Three motor leads lie side by side on top of each quadcopter arm. They need protection from grass, grit and scraping in a crash.

Take the arm's flat top face as datum. The arm is at least 11 mm wide along the run. The leads are 1.8 mm thick and 1.9 mm apart, with their centres 1.8 mm above the arm. A straight length of 55 mm is free between the body plate and a sleeve near the motor. The propeller passes 18 mm above the arm.

The cover mustn't need holes in the arm, which would weaken it. It has to come off when an arm is changed, with the leads still soldered at both ends. It carries no load in flight. Four per craft make 8,000 a year.

The leads can't be threaded through a tube once they are soldered, so the cover is a channel, open underneath, that drops over them. Its section is constant. The year's need is 8,000 × 50 mm = 400 m of profile, so I have polycarbonate extruded to this section and saw it to length. Polycarbonate takes knocks without shattering.

The three leads are 2 × 1.9 + 1.8 = 5.6 mm wide and reach 2.7 mm above the arm. The channel is 6.6 mm wide and 3.8 mm high inside, with 1 mm walls, so nothing is pinched.

Small lips at the foot widen each bearing strip to 1.6 mm for adhesive tape, which needs no holes and peels off. Across the lips the cover is 9.8 mm wide and stays on the 11 mm arm. At 50 mm long, it leaves 5 mm of the free run. The upper edges are rounded to 1.3 mm, so grass slides off.

The model, in FreeCAD:

```python
"""Wire cover."""

import math

import FreeCAD as App
import Part
from FreeCAD import Vector

COVER_L = 50
COVER_W = 8.6
COVER_H = 4.8
COVER_WALL = 1
COVER_LIP = 0.6


def rounded(corners):
    """A face in the YZ plane through square (y, z, radius) corners."""
    points = [Vector(0, y, z) for y, z, r in corners]
    ends = []
    arcs = []
    for i, (y, z, r) in enumerate(corners):
        p = points[i]
        to_prev = (points[i - 1] - p).normalize()
        to_next = (points[(i + 1) % len(points)] - p).normalize()
        start, end = p + to_prev * r, p + to_next * r
        ends.append((start, end))
        if r:
            middle = p + (to_prev + to_next) * (r * (1 - math.sqrt(0.5)))
            arcs.append(Part.Arc(start, middle, end).toShape())
        else:
            arcs.append(None)

    edges = []
    for i, arc in enumerate(arcs):
        if arc:
            edges.append(arc)
        edges.append(Part.LineSegment(ends[i][1], ends[(i + 1) % len(ends)][0]).toShape())
    return Part.Face(Part.Wire(edges))


def both_sides(half):
    return rounded(half + [(-y, z, r) for y, z, r in reversed(half)])


def cover_section():
    out, inner = COVER_W / 2, COVER_W / 2 - COVER_WALL
    return both_sides([
        (out, COVER_H, 1.3),
        (out, COVER_WALL, 0),
        (out + COVER_LIP, COVER_WALL, 0.3),
        (out + COVER_LIP, 0, 0),
        (inner, 0, 0),
        (inner, COVER_H - COVER_WALL, 0.4),
    ])


section = cover_section().translated(Vector(-COVER_L / 2, 0, 0))
cover = section.extrude(Vector(COVER_L, 0, 0))

result = cover
Part.show(result)
```
